Users of a rack drawer see and rest their hands on this top panel. Datum: console underside, below the middle of the screen's hinge axis; x sideways, y forward, z up, in mm.

- Tray: floor top at z 5, side walls from x ±203.8 to ±205 with their tops at z 18.8, side arms' inner faces at x ±205, front lip's rear edge at y 350.
- Keys: main field x -97.5 to 187.5, y 155 to 263; number pad x -183 to -107, y 168 to 263. Their module's top is at z 18.8.
- Touchpad: x 18.6 to 99.4, y 275.6 to 349.2, top at z 20. Its rim, x 8.6 to 109.4 and y 270 to 340, has its top at z 18.8.
- Eight 12 mm buttons at 19.5 pitch, centred, y 62.5; two lamps for each, 7 apart, at y 48.
- Hinge feet outside x ±158, up to z 18.5 and y 90.
- M3 screws come up through the tray's floor at (-130, 26), (-25, 26), (80, 26) and below the two pads.
- Cables come in under the panel's rear edge at x 110 to 130.
- The shut screen rests on pads at (±190, 341), its face at z 23.
- Palms press with 100 N near the front.
- 3,000 a year, for indoor use.

With 3 mm between panel and screen, the deck is a flat 1.2 mm sheet with its top at z 20, resting on the key module, the touchpad's rim and the tray's side walls. DC01, punched and bent, suits its many openings; powder coat gives the surface for the hands.

The palm load goes down through a front wall that reaches the tray's floor, on both sides of the touchpad opening. At the rear, a 240 mm wide wall ends in a 12 mm foot on the floor. It stays between the hinge feet, clear of the cables, and has three tapped collars for screws from below.

The key openings are 1 mm larger than the key fields, and the touchpad has 0.6 mm at its sides and rear. Button holes are 12.6 mm, so the buttons move freely. Holes at the two pad positions take standoffs that reach the floor, so the screen's weight does not bend the sheet.

The sheet is 409.4 mm wide, which leaves 0.3 mm at each side. At 410 mm it would fill the space between the side arms exactly, with nothing for tolerances. It still rests on 0.9 mm of each of the tray's 1.2 mm side walls.

CAD program (FreeCAD, mm):

```python
"""Deck."""

import FreeCAD as App
import Part
from FreeCAD import Vector

SIDES = (1, -1)

T = 1.2
RAIL_T = 1.5
PLATE_T = 3
M3 = 3
POST_D = 4.2
COLLAR_H = 1.1
GAP = 0.2
HEIGHT = 43.4
WEB_X = 220.5
PORTS = 8
SLIDE_W = 11
SLIDE_X = WEB_X - RAIL_T - SLIDE_W
TRAY_X, TRAY_Y, TRAY_Z, TRAY_LIP = SLIDE_X - PLATE_T, (-19, 357), 3.8, 7
DECK_Z, DECK_Y, FLOOR_Z = 20, (33, TRAY_Y[1] - TRAY_LIP - GAP), TRAY_Z + T
DECK_FOOT_X, DECK_FOOT_L = (-145, 95), 12
KEY, KEY_GAP, KEYS_X, NUMBERS_X, KEYS_Y, TOP_ROW = 19, 1, 187.5, -107, 263, 13
PAD_X = 59
PAD_W = 82
PAD_Y = (275, DECK_Y[1])
BUTTON_PITCH = 19.5
BUTTON_HOLE = 12.6
PORT_KEYS_Y, LAMP_Y, LAMP_PITCH, LAMP_HOLE = 62.5, 48, 7, 4
PAD_PLACES = [(s * 190, 341) for s in SIDES]
DECK_SCREWS = [(x, 26) for x in (-130, -25, 80)]


def block(x, y, z):
    """A box between two values on each axis."""
    return Part.makeBox(x[1] - x[0], y[1] - y[0], z[1] - z[0], Vector(x[0], y[0], z[0]))


def fold(line, back, radii, span):
    """Sheet between two lines in y and z, over a span in x; the radii are those of the first line's bends."""
    points = [Vector(span[0], y, z) for y, z in line + back[::-1]]
    sheet = Part.Face(Part.makePolygon(points + points[:1])).extrude(Vector(span[1] - span[0], 0, 0))
    for p, q, radius in zip(line[1:], back[1:], radii):
        for corner, r in ((p, radius), (q, 3 * T - radius)):
            middle = Vector(sum(span) / 2, *corner)
            edge = min(sheet.Edges, key=lambda e: e.CenterOfMass.distanceToPoint(middle))
            sheet = sheet.makeFillet(r, [edge])
    return sheet


def holes(body, places, d, z=DECK_Z):
    """Holes down from a height."""
    return body.cut([Part.makeCylinder(d / 2, z, Vector(x, y, 0)) for x, y in places])


def collars(body, places, z, d=M3):
    """Extruded and tapped holes, in sheet with its top at z; an M3 breaks before its 2.3 of thread strips."""
    rims = [Part.makeCylinder((d + T) / 2, COLLAR_H, Vector(x, y, z)) for x, y in places]
    return holes(body.fuse(rims), places, d, z + COLLAR_H)


def row(count, y):
    """The places of a row of buttons."""
    return [((i - (count - 1) / 2) * BUTTON_PITCH, y) for i in range(count)]


(back, front), wall = DECK_Y, TRAY_X - T - 0.5
half = TRAY_X - 0.3  # clear of the side arms, but still on the tray's side walls
deck = block((-half, half), (back + 2 * T, front - 2 * T), (DECK_Z - T, DECK_Z))
deck = deck.fuse(
    fold(
        [(back + 10, DECK_Z), (back, DECK_Z), (back, FLOOR_Z + T), (back - DECK_FOOT_L, FLOOR_Z + T)],
        [(back + 10, DECK_Z - T), (back + T, DECK_Z - T), (back + T, FLOOR_Z), (back - DECK_FOOT_L, FLOOR_Z)],
        (2 * T, T),
        DECK_FOOT_X,
    )
)
deck = deck.fuse(
    fold(
        [(front, FLOOR_Z), (front, DECK_Z), (front - 10, DECK_Z)],
        [(front - T, FLOOR_Z), (front - T, DECK_Z - T), (front - 10, DECK_Z - T)],
        (2 * T,),
        (-wall, wall),
    )
)
deck = deck.removeSplitter()
for left, width, depth in ((KEYS_X, 15 * KEY, 5 * KEY + TOP_ROW), (NUMBERS_X, 4 * KEY, 5 * KEY)):
    opening = block(
        (left - width - KEY_GAP / 2, left + KEY_GAP / 2),
        (KEYS_Y - depth - KEY_GAP / 2, KEYS_Y + KEY_GAP / 2),
        (0, HEIGHT),
    )
    deck = deck.cut(opening)
deck = deck.cut(block((PAD_X - PAD_W / 2, PAD_X + PAD_W / 2), PAD_Y, (0, HEIGHT)))
deck = holes(deck, row(PORTS, PORT_KEYS_Y), BUTTON_HOLE)
deck = holes(deck, [(x + s * LAMP_PITCH / 2, y) for x, y in row(PORTS, LAMP_Y) for s in SIDES], LAMP_HOLE)
deck = holes(deck, PAD_PLACES, POST_D)
deck = collars(deck, DECK_SCREWS, FLOOR_Z + T)

result = deck.removeSplitter()
Part.show(result)
```
